A 1U patch panel for indoor 19 inch cabinets needs the part that faces the user and carries everything else. Datum: front of the face (x, rearward), middle (y), lower edge (z); mm.

- Rack: face 482.6 x 43.65; M6 screws on 465.1 ±1.6 by 31.75; posts 450 apart.
- 24 jack noses, 14.5 x 16, pitch 18.3, undersides at z 13.5. Finished play: 0.1 to 0.4 sideways, up to 0.9 in height.
- Eight steel standoffs, clinched flush at y ±67.5 and ±202.5, z 6.3 and 37.3. Hole 4.22 +0.08, centre 6 from any edge.
- The standoffs hold a flat plate, front at x 8, that must touch nothing else.
- A cable bar, made to suit, joins inside the lower edge at y 0 and ±215.5, 10 wide, up to z 10.5. It hangs 20 N at x 103.
- Quantity: 50,000 a year.

The cable load twists the part between its ears: 20 N x 103 mm, or 1,030 N mm at each. I use 1.5 mm DC01 steel, soft enough for clinching, stamped in a progressive die and powder coated. Beside the ear, 36.65 mm of height remains, so the mean twisting stress is 1,030 / (36.65 x 1.5² / 3) = 37 MPa. The relief corners will see more and need a test.

Two flanges stiffen the face, and the lower one gives the bar a ledge. They end at x 7.7, clear of the plate. Reliefs 3.5 mm deep let them fold without tearing the ears. The body is 441 mm wide, 4.5 mm from each post.

Windows of 14.9 x 16.9 mm lose 0.14 mm to the coat, leaving 0.26 mm of play sideways and 0.76 mm in height. Ear slots of 11 x 7 mm take up the spread of the posts. The standoff holes are 4.25 mm, 6.3 mm from the folded edge but with only 3.8 mm of flat, so their grip must be tried.

CAD program (CadQuery, mm):

```python
"""Front frame. A shallow channel with a row of windows for the jacks' noses, and a rack ear at each end."""

import cadquery as cq

T, BEND_R = 1.5, 1  # sheet of the frame, and the radius inside its bends
CORNER_R = 1  # corners of the punched outlines
PUNCH_R = 0.5  # corners of the windows
WIDTH, HEIGHT = 482.6, 43.65
RACK_Y, RACK_Z = 465.1, 31.75
EAR_SLOT_L, EAR_SLOT_W = 11, 7
EAR_R = 2
RELIEF_W, RELIEF_D = 3, 3.5  # between ear and flange
BODY = 441  # all behind the ears passes between posts 450 apart
PORTS, PITCH = 24, 18.3
PORT_W = 14.9
FRONT_H = 16.9
SILL_Z = 13.5  # lower edge of the windows, at the undersides of the jacks' noses
STANDOFF_L = 8
CLINCH_D = 4.25  # their holes in the frame, within the maker's 4.22 +0.08/0
SCREW_COLUMNS, SCREW_Y = 4, 135
SCREW_Z = 31
MID_Z = HEIGHT / 2
PLATE_X = STANDOFF_L  # front of the latch plate
FLANGE_X = PLATE_X - 0.3  # the flanges stop short, so that the screws seat the plate on the standoffs
PORT_Y = [(i - (PORTS - 1) / 2) * PITCH for i in range(PORTS)]
EAR_SLOTS = [(end * RACK_Y / 2, MID_Z + side * RACK_Z / 2) for end in (-1, 1) for side in (-1, 1)]
SCREWS = [((i - (SCREW_COLUMNS - 1) / 2) * SCREW_Y, MID_Z + side * SCREW_Z / 2)
          for i in range(SCREW_COLUMNS) for side in (-1, 1)]

# Channel
inside = (
    cq.Workplane("XY", origin=(T, 0, T))
    .box(FLANGE_X, BODY, HEIGHT - 2 * T, centered=(False, True, False))
    .edges("|Y and <X").fillet(BEND_R)
)
frame = (
    cq.Workplane("XY")
    .box(FLANGE_X, BODY, HEIGHT, centered=(False, True, False))
    .edges("|Y and <X").fillet(BEND_R + T)
    .cut(inside)
    .edges("|Z and >X").fillet(CORNER_R)
)

# Ears, with their reliefs and slots
flange_gaps = (
    cq.Workplane("YZ")
    .pushPoints([(0, 0), (0, HEIGHT)])
    .rect(BODY, 2 * RELIEF_D)
    .extrude(T)
)
reliefs = (
    cq.Workplane("YZ")
    .pushPoints([(end * (BODY + RELIEF_W) / 2, z) for end in (-1, 1) for z in (0, HEIGHT)])
    .rect(RELIEF_W, 2 * RELIEF_D)
    .extrude(T)
    .edges("|X").fillet(CORNER_R)
)
ear_slots = cq.Workplane("YZ").pushPoints(EAR_SLOTS).slot2D(EAR_SLOT_L, EAR_SLOT_W).extrude(T)
ears = (
    cq.Workplane("YZ", origin=(0, 0, MID_Z))
    .rect(WIDTH, HEIGHT)
    .extrude(T)
    .edges("|X").fillet(EAR_R)
    .cut(flange_gaps)
    .cut(reliefs)
    .edges("|X").edges("<Z or >Z")
    .filter(lambda edge: abs(edge.Center().y) < RACK_Y / 2)
    .fillet(CORNER_R)
    .cut(ear_slots)
)
frame = frame.union(ears)

# Windows, and holes for the standoffs
windows = (
    cq.Workplane("YZ")
    .pushPoints([(y, SILL_Z + FRONT_H / 2) for y in PORT_Y])
    .rect(PORT_W, FRONT_H)
    .extrude(T)
    .edges("|X").fillet(PUNCH_R)
)
standoff_holes = cq.Workplane("YZ").pushPoints(SCREWS).circle(CLINCH_D / 2).extrude(T)

result = frame.cut(windows).cut(standoff_holes)
```
